A control console with stop buttons stands on a rover's top plate. Design its base, which carries two relay units and holds the lift-off cover. Positions are (along, across) in mm from the console's middle.

- Top plate: M4 threads at (±50, ±123). It is 270 wide, and has an 84 × 110 opening centred at (-20, 0) and a 32 mm hole for cables at (48, 0).
- Cover: 160 × 220 outside, with 2 mm walls. Its M4 screws enter both end walls at ±80 across, 22 above the base's upper face.
- Units: M5 screws from below at (-40 and 0, ±45).
- Cables rise through a grommet for a 25 mm hole at (48, 0).
- A hand may strike a stop button with 150 N, 250 above the base.
- The base must stay bolted down when the cover is removed.
- Ten a year.

The cover has to lift off while the relays and their wiring stay put, so everything fixed belongs on this base. It is 4 mm 5052 aluminium, laser-cut and bent. An M4 thread gets nearly six turns in that thickness, and the cover's screws need no nuts.

Two lips, 36 mm high, stand inside the cover's end walls. They measure 155.4 mm over their outsides against 156 mm inside the cover, which leaves 0.3 mm at each end to slide it on. They are 196 mm wide and stay clear of the cover's corner bends.

Flat ledges reach out to 270 mm across, so the four mounting screws lie outside the cover. A 150 N blow at 250 mm gives 38 N m. Over the 100 mm screw spacing, that is about 190 N on each of two screws. The heads of the relay screws hang in the top plate's opening.

CAD program (FreeCAD, mm):

```python
"""Console base."""

import FreeCAD as App
import Part
from FreeCAD import Vector

CLEAR = {3: 3.4, 4: 4.5, 5: 5.5, 6: 6.6, 8: 9, 10: 11, 12: 12.5, 16: 17}
PLATE = 4
SKIN = 2
COVER_PLAY = 0.3
TOP_W = 270
SMALL_WAY_D = 25
CONSOLE_L = 160
CONSOLE_W = 220
CONSOLE_FEET = [(u, y) for u in (-50, 50) for y in (-123, 123)]
CONSOLE_LIP, CONSOLE_SCREW_Y, CONSOLE_SCREW_Z, CONSOLE_WAY = 36, 80, 22, (48, 0)
CONSOLE_UNITS, CONSOLE_PITCH = {"Safety relay": (-20, -45), "Stop receiver": (-20, 45)}, 40
X = Vector(1, 0, 0)
Z = Vector(0, 0, 1)


def pair(pitch, at=(0, 0)):
    """Two points along x, about a middle."""
    return [(at[0] + s * pitch / 2, at[1]) for s in (-1, 1)]


def folded(length, width, height, thickness, radius):
    """A sheet along y with both sides bent up; the radius is that inside the bends."""
    outer = Part.makeBox(length, width, height, Vector(-length / 2, -width / 2, 0))
    inner = Part.makeBox(length - 2 * thickness, width + 2, height, Vector(-length / 2 + thickness, -width / 2 - 1, thickness))
    sheet = outer.cut(inner)
    for z, r in ((0, radius + thickness), (thickness, radius)):
        bends = [e for e in sheet.Edges if abs(e.Length - width) < 1e-4 and abs(e.CenterOfMass.z - z) < 1e-4]
        sheet = sheet.makeFillet(r, bends)
    return sheet


def holes(points, diameter, way=Z):
    """Drills for through holes."""
    return [Part.makeCylinder(diameter / 2, 2 * CONSOLE_L, Vector(*p) - way * CONSOLE_L, way) for p in points]


def block(size, radius):
    """A block that stands on the origin, its upright edges rounded."""
    box = Part.makeBox(size[0], size[1], size[2], Vector(-size[0] / 2, -size[1] / 2, 0))
    return box.makeFillet(radius, [e for e in box.Edges if abs(e.CenterOfMass.z - size[2] / 2) < 1e-4])


def console_screws(base):
    """In the console's end walls, above a piece's base."""
    return [(0, s * CONSOLE_SCREW_Y, CONSOLE_SCREW_Z + base) for s in (-1, 1)]


def make_console_base():
    """Its two ledges are screwed to the top plate, and the cover to its two lips. z = 0 is the underside, PLATE below the upper face."""
    half = CONSOLE_L / 2 - SKIN - COVER_PLAY
    part = folded(2 * half, CONSOLE_W - 24, CONSOLE_LIP, PLATE, 5)
    part = part.fuse(block((2 * half - 26, TOP_W, PLATE), radius=6)).removeSplitter()
    drills = holes(CONSOLE_FEET, CLEAR[4])
    drills += holes([CONSOLE_WAY], SMALL_WAY_D)
    drills += holes([p for at in CONSOLE_UNITS.values() for p in pair(CONSOLE_PITCH, at)], CLEAR[5])
    drills += holes(console_screws(PLATE), 4, way=X)
    return part.cut(drills)


result = make_console_base()
Part.show(result)
```
